This part holds eleven replaceable slats upright under the sheet in a plasma cutting table. Measure y from the middle of the first slat and z from the top of the feet that it stands on.

The slats are 4 thick and 160 apart, from y = 0 to 1600. Each has a notch in its lower edge, 12.8 wide, whose roof must rest at z = 48. The valleys between the slats' teeth are at z = 66; stay below them, out of the jet. The feet are 44 long in y. They are centred at y = 75 and 1695 in one position and at 15 and 1675 in the other, and one part must suit both. The next carrier's first slat is at y = 1760.

Each slat presses down with up to 213 N. Slag lands on everything, slats are changed by hand, and a sensing current returns from slat to carrier. Yearly need: 1200.

A plate on edge is stiff downward and gives falling slag little to settle on. The load is 213 N every 160 mm, or 1.33 N/mm, and over the longer span of 1660 it makes 458 N m. The slots leave 48 mm of depth, so with 10 mm of S235 the stress is 458 000 / 3840 = 119 MPa, about half of yield.

The plate is 64 high. That gives each slat 16 mm of slot to stand in and keeps the top 2 mm under the valleys. The slots are 4.7 wide, so a 4 mm slat still drops in when it is slightly bent. They stay unpainted for the sensing current.

The first slot is 20 from the end. At the other end the plate runs on 120 past the last slat, to cover the foot at 1695. The outline is all straight cuts, so the laser finishes it in one pass, ready for its feet to be welded on.

CAD program (build123d, mm):

```python
"""Slat carrier, drawn lying flat. x runs along it from its end, so the brief's y = 0 is at x = 20; y is the brief's z, and z is the thickness."""

from functools import cache
from build123d import *

PROFILE_H = 160
FRAME_TOP = 790
SIDE_LOW = FRAME_TOP - PROFILE_H
SLAT_T = 4
SLAT_H = 62
SLAT_TOP = 737
SLAT_NOTCH = 9
SLAT_PITCH = 160
SLATS_A_CARRIER = 11
CARRIER_L, CARRIER_T, CARRIER_H, CARRIER_END, SLOT_PLAY = 1740, 10, 64, 20, 0.7  # two carriers lie end to end along the table
CARRIER_FOOT_T = 6
CARRIER_LOW = SIDE_LOW + CARRIER_FOOT_T


@cache
def make_slat_carrier():
    floor = SLAT_TOP - SLAT_H + SLAT_NOTCH - CARRIER_LOW
    with BuildPart() as carrier:
        with BuildSketch():
            Rectangle(CARRIER_L, CARRIER_H, align=Align.MIN)
            with Locations(*[(CARRIER_END + k * SLAT_PITCH, floor) for k in range(SLATS_A_CARRIER)]):
                Rectangle(SLAT_T + SLOT_PLAY, CARRIER_H, align=(Align.CENTER, Align.MIN), mode=Mode.SUBTRACT)
        extrude(amount=CARRIER_T)
    return carrier.part


result = make_slat_carrier()
```
